- Holds a small sensor board over a magnet that turns with a joint of a handheld gripper.
- Datum: the joint's axis, on the seat below.
- The magnet's holder is a hexagon 5.5 mm across flats. It turns and stands 1.3 mm above the seat.
- The board's underside must be 2.5 mm above the magnet, which leaves room for the chip and an air gap of about 1 mm.
- Board and seat have M2 screw positions 7 mm to either side of the axis. The board is 20 mm long in that direction.
- No load beyond the screws; it must not be magnetic.
- Three in each gripper, 120 a year.

The height decides this part: 1.3 mm of magnet holder plus 2.5 mm makes 3.8 mm from seat to board. Two posts of that height, 4.6 mm across, stand at the screws. Each has a 2.4 mm hole, so one M2 screw clamps board, post and seat together.

Loose spacers would do the same job but are awkward to hold while the board goes on. A base 1.5 mm thick joins the posts into one piece. Its slot is 7.2 mm wide, since the hexagon sweeps a circle of 6.4 mm, and leaves 0.4 mm all round. The slot is open on one side, so the base is a narrow bridge.

PA12 is non-magnetic, and powder printing makes such small pieces in batches beside larger ones, without a tool.

The part in build123d (millimetres):

```python
"""Encoder mount. A bridge round the magnet that holds the encoder's chip over it."""

import math
from build123d import *

def polar(r, angle):
    return Vector(r * math.cos(math.radians(angle)), r * math.sin(math.radians(angle)))


def heading(v):
    return math.degrees(math.atan2(v.Y, v.X))


M2 = 2
CLEAR = {2: 2.4, 2.2: 2.6, 2.5: 2.9, 2.9: 3.4, 3: 3.4, 4: 4.5}
MAGNET_HEAD = (5.5, 3)
ENCODER = (-13, 5, 19)
ENCODER_HOLES = [(0, -7), (0, 7)]
ENCODER_RISE = 3.8


def belt(*nodes):
    """The outline that runs anticlockwise round circles (centre, radius); a negative radius is a hollow."""
    nodes = [(Vector(c), r) for c, r in nodes]
    runs = []
    for (a, ra), (b, rb) in zip(nodes, nodes[1:] + nodes[:1]):
        angle = heading(b - a) - math.degrees(math.asin((rb - ra) / (b - a).length))
        runs.append((a + polar(ra, angle - 90), b + polar(rb, angle - 90), angle))
    edges = []
    for (start, end, angle), following in zip(runs, runs[1:] + runs[:1]):
        edges.append(Edge.make_line(start, end))
        if (following[0] - end).length > 1e-6:
            edges.append(Edge.make_tangent_arc(end, polar(1, angle), following[0]))
    return Face(Wire(edges))


def polygon(*corners):
    """An outline through corners (x, y), or (x, y, radius) where they are rounded."""
    points, nodes = [Vector(c[0], c[1]) for c in corners], []
    if sum(a.cross(b).Z for a, b in zip(points, points[1:] + points[:1])) < 0:
        return polygon(*corners[::-1])
    for k, corner in enumerate(corners):
        before, after = (points[k - 1] - points[k]).normalized(), (points[(k + 1) % len(points)] - points[k]).normalized()
        r = corner[2] if len(corner) > 2 else 0
        centre = points[k] + (before + after).normalized() * r / math.sin(math.acos(before.dot(after)) / 2) if r else points[k]
        nodes.append((centre, math.copysign(r, after.cross(before).Z)))
    return belt(*nodes)


def oblong(x0, x1, y0, y1, r=0):
    return polygon((x0, y0, r), (x1, y0, r), (x1, y1, r), (x0, y1, r))


def bar(a, b, width):
    return belt((a, width / 2), (b, width / 2))


def boss(outline, z0, z1, on=Plane.XY, mode=Mode.ADD):
    extrude(on.offset(z0) * outline, amount=z1 - z0, dir=on.z_dir, mode=mode)


def cut(outline, z0, z1, on=Plane.XY):
    boss(outline, z0, z1, on, Mode.SUBTRACT)


def holes(places, d, z0, z1, on=Plane.XY):
    add([on * Solid.make_cylinder(d / 2, abs(z1 - z0), Plane(Vector(p) + Vector(0, 0, min(z0, z1)))) for p in places], mode=Mode.SUBTRACT)


def pillars(places, d, z0, z1, on=Plane.XY):
    add([on * Solid.make_cylinder(d / 2, abs(z1 - z0), Plane(Vector(p) + Vector(0, 0, min(z0, z1)))) for p in places])


with BuildPart() as part:
    boss(oblong(-2.5, 5, -ENCODER[2] / 2, ENCODER[2] / 2, 1.5), 0, 1.5)
    pillars(ENCODER_HOLES, 4.6, 0, ENCODER_RISE)
    cut(bar((-5, 0), (0, 0), MAGNET_HEAD[0] + 1.7), 0, 1.5)
    holes(ENCODER_HOLES, CLEAR[M2], 0, ENCODER_RISE)

result = part.part
```
